We need the lower cover round a mower's sides and tail. Datum: ground under the drive axle, x aft, z up.

- Upper cover: its lower edge runs at z 107 at x 190, 118 at 316 and 137 at 420. In plan it passes y ±239 at x 190, ±234 at 335, ±208 at 433, and x 488 at the tail.
- Housing: four screw bosses end at z 176, at x 250 and 365, y ±198; screws come from below.
- Charging contacts: heads 16 mm across bear at x 486, y ±25, z 118, on 8.06 mm knurled shanks.
- Drive wheels: 230 mm across, axle at x 0, z 115.
- Casters: wheels 80 mm across and 34 mm wide trail 28 mm behind swivels at x 398, y ±121, and turn right round.
- The cutting deck moves within y ±182. Keep 40 mm off the ground.

Stones, wet grass, hosing. 20,000 a year.

The skirt is one U-shaped PP-GF30 moulding, tough against stones and cheap for its size. Its sides are 3.5 mm thick and its top edge follows the upper cover 0.5 mm lower. Where the edge runs level the gap is 0.5 mm; on the wheel arch, as steep as 60 degrees, it narrows to 0.25 mm. At the rear corners the skirt sits about 3 mm inside the cover's face.

The front edge curves round the drive wheel and stays more than 6 mm from the studs. The lowest point is 49 mm above the ground.

A 3 mm floor turns inward along the bottom and stiffens the long sides. Its opening is 372 mm wide, so the deck can move and the casters can swivel. Four 17 mm posts rise from this floor to the housing's bosses. Their screws sit up inside 12 mm wells, out of the grass.

At the tail, two round pads give the contacts flat seats on the curved wall. Their 8 mm holes grip the knurled shanks by 0.06 mm. A slide forms them, as they point aft while the mould opens downward.

Nine notches in each flank are 1.5 mm deep, so the wall stays closed behind them.

The part in build123d (millimetres):

```python
"""Skirt."""

from functools import cache
from math import dist, radians, tan
from build123d import *

WALL = 3  # covers and housings
SEAM = 0.5  # between two covers
CORNER_R, ROOT_R = WALL / 2, WALL / 4  # a moulding's inside corners, and the roots of its ribs and posts
SIDES = (-1, 1)  # left, right
RIM_FRONT = [(-177, 168), (-164, 178), (-143, 193), (-117, 209), (-81, 229), (-40, 243), (-16, 247), (6, 249)]  # (x, z) along the upper cover's lower edge, as far as the drive axle; RIM_ARCH goes on from there
RIM_ARCH = [(12, 237), (30, 235), (52, 229), (77, 217), (99, 197), (117, 169), (135, 138), (148, 118), (164, 109), (190, 107), (250, 112), (316, 118), (375, 127), (420, 137), (470, 143), (520, 146)]
SKIRT = [
    ((10, 241, 150), (10, 232, 72), (10, 226, 48)), ((110, 240, 130), (110, 232, 72), (110, 226, 48)), ((190, 239, 107), (190, 232, 70), (190, 226, 49)),
    ((260, 238, 113), (260, 232, 74), (260, 226, 53)), ((335, 234, 121), (333, 229, 79), (332, 224, 59)), ((386, 226, 129), (383, 221, 84), (381, 216, 66)),
    ((433, 204, 139), (428, 200, 89), (424, 196, 72)), ((466, 163, 143), (460, 160, 92), (455, 157, 76)), ((480, 110, 144), (474, 108, 93), (469, 106, 77)),
    ((486, 55, 144), (480, 54, 93), (475, 53, 77)), ((488, 0, 144), (482, 0, 93), (477, 0, 77)),
]
SKIRT_EDGE = [(20, 236), (62, 220), (85, 202), (104, 179), (118, 152), (127, 120), (132, 90), (139, 66), (151, 53), (168, 49), (200, 49), (260, 53), (332, 59), (381, 66), (424, 72), (465, 76), (520, 78)]
SKIRT_START = 66
SKIRT_OPENING = [(0, 186), (415, 186), (446, 166), (462, 120), (466, 0)]
NOTCHES = [178 + 24.5 * k for k in range(9)]
SKIRT_POSTS, SKIRT_POST_Z = [(x, s * 198) for x in (250, 365) for s in SIDES], 176
CONTACT_X, CONTACTS = 486, [(y, 118) for y in (-25, 25)]
CONTACT = (16, 2.5, 8, 6)
CLEAR = {2.2: 2.5, 2.9: 3.3, 3.5: 4, 4.2: 4.8}


def slope(angle):
    return tan(radians(angle))


def block(x0, x1, y0, y1, z0, z1):
    return Solid.make_box(x1 - x0, y1 - y0, z1 - z0, Plane((x0, y0, z0)))


def flip(point):
    x, y, *z = point
    return (x, -y, *z)


def both(half):
    """A whole outline from the half at +y."""
    return [*(flip(p) for p in half), *(p for p in half[::-1] if p[1])] if half[0][1] == 0 else [*(flip(p) for p in half if p[1]), *half[::-1]]


def oblong(x0, x1, y):
    return both([(x0, y), (x1, y)])


def outline(points, radius=0, inset=0, z=0):
    """A polygon, drawn anticlockwise, with round corners; moved in by 'inset' about the same centres."""
    points, corners = [Vector(x, y, z) for x, y, *_ in points], []
    for a, b, c in zip([points[-1], *points], points, [*points[1:], points[0]]):
        u, v = (b - a).normalized(), (c - b).normalized()
        m, n, hand = Vector(-u.Y, u.X), Vector(-v.Y, v.X), 1 if u.cross(v).Z > 0 else -1
        mitre = (m + n) / (1 + m.dot(n))
        if radius:
            centre, r = b + mitre * radius * hand, radius * hand - inset
            corners.append([centre - way * r for way in (m, mitre.normalized(), n)])
        else:
            corners.append([b + mitre * inset])
    edges = []
    for corner, following in zip(corners, [*corners[1:], corners[0]]):
        edges += [Edge.make_three_point_arc(*corner)] if radius else []
        edges.append(Edge.make_line(corner[-1], following[0]))
    return Wire(edges)


def drafted(points, radius, wide, narrow, draft=1, inset=0):
    """A prism that has the outline at the height 'wide' and tapers toward the height 'narrow'."""
    return Solid.make_loft([outline(points, radius, inset, wide), outline(points, radius, inset + abs(wide - narrow) * slope(draft), narrow)], ruled=True)


def turned(*points):
    """A profile of (radius, z) turned about Z."""
    return Solid.revolve(Face(Wire.make_polygon([(r, 0, z) for r, z in points])), 360, Axis.Z)


def peg(d, root, tip, at=(0, 0), draft=1):
    """A drafted round post, or hole, that is d across at its tip."""
    return Pos(*at[:2]) * turned((0, root), (d / 2 + abs(tip - root) * slope(draft), root), (d / 2, tip), (0, tip))


def rod(d, z0, z1, at=(0, 0)):
    return Solid.make_cylinder(d / 2, abs(z1 - z0), Plane((*at[:2], min(z0, z1))))


def steps(points):
    """Running length along a row of points."""
    run = [0]
    for a, b in zip(points, points[1:]):
        run.append(run[-1] + dist(a, b))
    return run


def hoop(half, run):
    """A smooth U through a row of points that ends in the middle, and their mirror images, shut by a straight line."""
    half = [Vector(p) for p in half]
    ways = [(half[1] - half[0]) / run[1], Vector(0, -1, 0)]
    edge = Edge.make_spline(half, ways, parameters=run, scale=False)
    return Wire([edge, edge.mirror(Plane.XZ), Edge.make_line(half[0], flip(half[0]))])


def outward(row):
    """The level direction to the left of a row of points, at each of them."""
    row = [Vector(x, y) for x, y, *_ in row]
    legs = [(b - a).normalized() for a, b in zip(row, row[1:])]
    return [Vector(-t.Y, t.X).normalized() for t in (a + b for a, b in zip([legs[0], *legs], [*legs, legs[-1]]))]


def banded(bands):
    """A solid from bands of hoops, creased where two bands meet and flat at both ends."""
    faces = [face for band in bands for face in Shell.make_loft(band, ruled=len(band) == 2).faces()]
    return Solid(Shell([Face(bands[0][0]), *faces, Face(bands[-1][-1])])).fix()


def side_view(edges, close):
    """What lies between a line seen from the side and the level 'close', right across the mower."""
    a, b = edges[0] @ 0, edges[-1] @ 1
    corners = [b, Vector(b.X, b.Y, close), Vector(a.X, a.Y, close), a]
    face = Face(Wire([*edges, *(Edge.make_line(p, q) for p, q in zip(corners, corners[1:]))]))
    return Solid.extrude(Pos(0, -320, 0) * face, (0, 640, 0))


def curve(points, up=0):
    return Edge.make_spline([(x, 0, z + up) for x, z in points])


def rim_line(up=0):
    front, arch = curve(RIM_FRONT, up), curve(RIM_ARCH, up)
    ends = [Edge.make_line(front @ 0 - Vector(80, 0, 3), front @ 0), Edge.make_line(arch @ 1, arch @ 1 + Vector(60, 0, 0))]
    return [ends[0], front, Edge.make_line(front @ 1, arch @ 0), arch, ends[1]]


@cache
def under_rim(up=0):
    """All that lies below the upper cover's lower edge."""
    return side_view(rim_line(up), 0)


@cache
def skirt_body(inset=0):
    upper, crease, lower = ([Vector(row[k]) for row in SKIRT] for k in range(3))
    run, out = steps([row[0] for row in SKIRT]), outward([row[0] for row in SKIRT] + [flip(SKIRT[-2][0])])
    top = [Vector(a.X, a.Y, 260) + n * (260 - a.Z) * slope(1.2) for a, n in zip(upper, out)]
    foot = [a + (a - b) * (a.Z - 30) / (b.Z - a.Z) for a, b in zip(lower, crease)]
    rings = [hoop([p - n * inset for p, n in zip(ring, out)], run) for ring in (foot, crease, [a + (a - b).normalized() * 6 for a, b in zip(upper, crease)], top)]
    return banded([rings[0:2], rings[1:3], rings[2:4]])


@cache
def under_skirt(inset=0):
    """All that lies below the skirt's floor and ahead of its wheel arch."""
    edge = curve([(x + n.X * inset, z + n.Y * inset) for (x, z), n in zip(SKIRT_EDGE, outward(SKIRT_EDGE))])
    return side_view([Edge.make_line(edge @ 0 - Vector(60, 0, 0), edge @ 0), edge], 0)


notches = []
for x in NOTCHES:
    top = 78 + (x - NOTCHES[0]) * 0.05
    notches.append(Plane.ZX * drafted([(30, x - 7), (top, x - 5.5), (top, x + 5.5), (30, x + 7)], 0, -260, 260, 0))
with BuildPart() as room:
    add(skirt_body(3.5))
    add(under_skirt(WALL), mode=Mode.SUBTRACT)
    fillet(room.edges(Select.NEW), CORNER_R)
    add([peg(17, 40, SKIRT_POST_Z, at) for at in SKIRT_POSTS], mode=Mode.SUBTRACT)
    fillet(room.edges(Select.NEW), ROOT_R)
with BuildPart() as skirt:
    add(skirt_body())
    add([under_skirt(), drafted(oblong(0, SKIRT_START, 300), 0, 215, 300, 3)], mode=Mode.SUBTRACT)
    add(Compound(notches) - skirt_body(1.5), mode=Mode.SUBTRACT)
    add([under_rim(-SEAM).fuse(block(200, 380, -210, 210, 100, 200))], mode=Mode.INTERSECT)
    add([Plane.YZ * peg(19, CONTACT_X - 3, CONTACT_X, at, 10) for at in CONTACTS])
    add(room.part, mode=Mode.SUBTRACT)
    add(drafted(both(SKIRT_OPENING), 12, 45, 240, -0.6), mode=Mode.SUBTRACT)
    add([solid for at in SKIRT_POSTS for solid in (peg(12, 40, SKIRT_POST_Z - WALL, at), rod(CLEAR[4.2], SKIRT_POST_Z - 4, SKIRT_POST_Z + 1, at))], mode=Mode.SUBTRACT)
    add([Plane.YZ * rod(CONTACT[2], CONTACT_X - 9, CONTACT_X + 1, at) for at in CONTACTS], mode=Mode.SUBTRACT)

result = skirt.part
```
